In a ball guide this piece keeps two rows of 2 mm balls from falling out when the table leaves its rail, and forms the inside of their turns. Datum: x out from the rail's centre, y from the middle of the ball zone, z from midway between the rows.

Loaded balls run at x 16.6, z ±1.35; they return at x 20.2 through 2.2 mm holes in a steel leg 41 mm long and 6.4 mm high. The leg's face toward the rail stands at x 16.75, with a raceway of 1.04 mm radius for each loaded row. The rail has a slot 2.6 mm high with its floor at x 14.

End caps sit on the leg at y ±20.5 and form the outer turns about x 18.4. Each has a slot 0.6 mm high and 1.6 mm deep from x 14 to 20.25, and a pocket 1.5 mm wide and 0.85 mm deep at x 18.4, both to hold your piece. Expect -10 to 60 °C and damp air. Quantity: 10,000 a year.

Only moulding makes this shape cheaply at 10,000 a year, and the links between the rows can be just 2.7 - 2.2 = 0.5 mm thick. PA6 fills such webs. It also swells, and the lengths allow for only 0.25 mm at each end, or 1.1% of the 21.85 mm from the middle. In air of 80% humidity PA6 grows by about 1.4%, and by 0.3% more at 60 °C. That makes 0.37 mm, 0.12 mm too much: the webs would jam in the end caps and the bar would bow against balls or rail. So the piece is moulded in acetal, which fills such webs too and grows by about 0.7% in all, or 0.15 mm. That leaves 0.1 mm free at each end.

A bar, 40.4 mm long and 2.3 mm high, lies in the rail's slot with 0.15 mm above and below. Its two hollow flanks follow the balls at 1.1 mm radius and leave an opening of 1.76 mm, too narrow for a 2 mm ball. Its back stays 0.6 mm off the slot's floor, which is room for the gate's stub.

At each end the 0.5 mm web runs out past the leg and carries an inner turn of 0.7 mm radius, 6.2 mm high. Web and turn key into the end cap with 0.25 mm left for growth. The turns are set 0.15 mm toward the leg, so balls still pass after the piece has grown by those 0.25 mm.

The part in CadQuery (millimetres):

```python
"""Ball return, moulded in acetal. The retainer for both rows of one side, with the inner half of the turn at each end; about the turns' axes, the rail toward -x"""

import cadquery as cq

ROW_PITCH = 2.7
LOADED_X, RETURN_X = 16.6, 20.2
KEEP_X, KEEP_WIDTH, KEEP_CORNER = 14, 2.6, 1  # the retainer's slot in the rail
TURN_RADIUS = (RETURN_X - LOADED_X) / 2
TURN_X = LOADED_X + TURN_RADIUS
CIRCUIT_STRAIGHT = 41
LEG_HEIGHT = 6.4
TRACK = 2.2
RETAINER_GAP = 0.15  # off the rail; it leaves the 2 mm balls an opening of 1.76
RETAINER_PLAY, RETAINER_GROWTH = 0.05, 0.25  # at each end, and its room to grow there when warm and damp
TURN_SETBACK = 0.15  # of the inner turns toward the legs, so that the balls still pass when it has grown
WEB_THICKNESS, WEB_LENGTH = ROW_PITCH - TRACK, 1.35  # joins retainer and inner turn, between the rows
GATE_ROOM = 0.6  # for the gate's stub, between the retainer's back and the slot's floor
COVER_FIT = 0.1

half, back = CIRCUIT_STRAIGHT / 2 + RETAINER_PLAY, KEEP_X + GATE_ROOM - TURN_X
leg = cq.Workplane("XY").box(2 * TURN_RADIUS, 2 * half, LEG_HEIGHT)
tracks = (
    cq.Workplane("XZ", origin=(-TURN_RADIUS, 0, 0))
    .rarray(1, ROW_PITCH, 1, 2)
    .circle(TRACK / 2)
    .extrude(half, both=True)
)

retainer = (
    cq.Workplane("XY", origin=(back, 0, 0))
    .box(
        -TURN_RADIUS - back,
        CIRCUIT_STRAIGHT - 2 * (RETAINER_PLAY + RETAINER_GROWTH),
        KEEP_WIDTH - 2 * RETAINER_GAP,
        centered=(False, True, True),
    )
    .edges("|Y and <X")
    .fillet(KEEP_CORNER - RETAINER_GAP)
    .cut(tracks)
)

webs = (
    cq.Workplane("XY", origin=(back, 0, 0))
    .box(
        TURN_RADIUS - back,
        CIRCUIT_STRAIGHT + 2 * WEB_LENGTH,
        WEB_THICKNESS,
        centered=(False, True, True),
    )
    .cut(leg)
)

# inner turns, whose tips key into the covers
turns = (
    cq.Workplane("XY")
    .rarray(1, 2 * (half - TURN_SETBACK), 1, 2)
    .circle(TURN_RADIUS - TRACK / 2)
    .extrude(LEG_HEIGHT / 2 - COVER_FIT, both=True)
    .cut(leg)
)

result = retainer.union(webs).union(turns)
```
